Design the left side of a wide chest drawer that runs on its own lower edge, on waxed wood. Heights are from that running face.

The opening is 155 mm high, and there is 397 mm of depth behind the drawer's front. The front is 15 mm thick plywood. Its rear face has six sockets, 9 mm deep, cut with a 12.7 mm dovetail cutter of 14 degrees a side; they are spaced evenly from 15 to 139 mm up, open at the drawer's outer side and rounded at their inner ends. A 6 mm bottom lies with its middle 15 mm up, in a groove that runs across the front as well. The drawer's back is 9 mm thick.

The drawer holds 10 kg and is pulled by its front with up to about 90 N. Humidity swings between 30 and 70%. We need 900 a year.

A drawer pulled by its front tries to shed that front, so the side locks into it with six dovetails, which hold even if the glue tires. The lowest stands at the height of the bottom's groove and closes the groove's open end in the front.

Plywood, 12 mm thick, keeps its height through the seasons. The side can therefore be 154 mm high in a 155 mm opening. It is 380 mm long behind the front, which leaves 17 mm at the rear.

The tails are cut back 4.5 mm on the inner face. The shoulder this leaves covers the mouths of the sockets' round ends. Small round reliefs at the tails' roots let a router cut them. The groove for the bottom and the housing for the back are also 4.5 mm deep, leaving 7.5 mm of wood. The housing stops 10 mm short of the rear end, so there is wood behind it. The side stays unlacquered for waxing.

CAD program (CadQuery, mm):

```python
"""Wide side left."""

from math import cos, radians, sin, tan
import cadquery as cq

OPENING = 155
FIT = 0.2  # play in a glued housing
PLAY = 1
H = OPENING - PLAY
LENGTH, WALL, BOTTOM, GROOVE_Z, TAILS = 380, 12, 6, 15, 6  # box
TAIL_W, TAIL_L, TAIL_ANGLE, RELIEF_D = 12.7, 9, 76, 5.2  # 1/2 in dovetail cutter
GROOVE, REAR_T, HORN = 4.5, 9, 10  # groove depth, drawer back, side behind it
NECK_W = TAIL_W - 2 * TAIL_L / tan(radians(TAIL_ANGLE))


def block(x, y, z):
    """A box between two values on each axis."""
    size = [b - a for a, b in (x, y, z)]
    return cq.Workplane("XY").box(*size, centered=False).translate((x[0], y[0], z[0]))


def about(middle, size):
    return middle - size / 2, middle + size / 2


def tail_heights():
    return [GROOVE_Z + i * (H - 2 * GROOVE_Z) / (TAILS - 1) for i in range(TAILS)]


def tail(z, play=0):
    """A dovetail with its neck on y = 0 at height z, pointing to -y."""
    neck, end = NECK_W / 2 - play, TAIL_W / 2 - play
    return (
        cq.Workplane("YZ")
        .polyline([(0, z + neck), (-TAIL_L + play, z + end), (-TAIL_L + play, z - end), (0, z - neck)])
        .close()
        .extrude(WALL)
    )


def drawer_side():
    """The right side; x = 0 is its inner face, y = 0 the shoulder of its tails."""
    r, half = RELIEF_D / 2, radians(TAIL_ANGLE / 2)
    side = cq.Workplane("YZ").rect(LENGTH, H, centered=False).extrude(WALL)
    for z in tail_heights():
        side = side.union(tail(z, FIT / 4))
    reliefs = (
        cq.Workplane("YZ")
        .pushPoints([(-r * sin(half), z + s * (NECK_W / 2 - FIT / 2 + r * cos(half)))
                     for z in tail_heights() for s in (-1, 1)])
        .circle(r)
        .extrude(WALL)
    )
    return (
        side.cut(reliefs)
        .cut(block((0, GROOVE), (-TAIL_L, 0), (0, H)))
        .cut(block((0, GROOVE), (0, LENGTH), about(GROOVE_Z, BOTTOM + FIT)))
        .cut(block((0, GROOVE), about(LENGTH - HORN - REAR_T / 2, REAR_T + FIT), (0, H)))
    )


result = drawer_side().mirror("YZ")
```
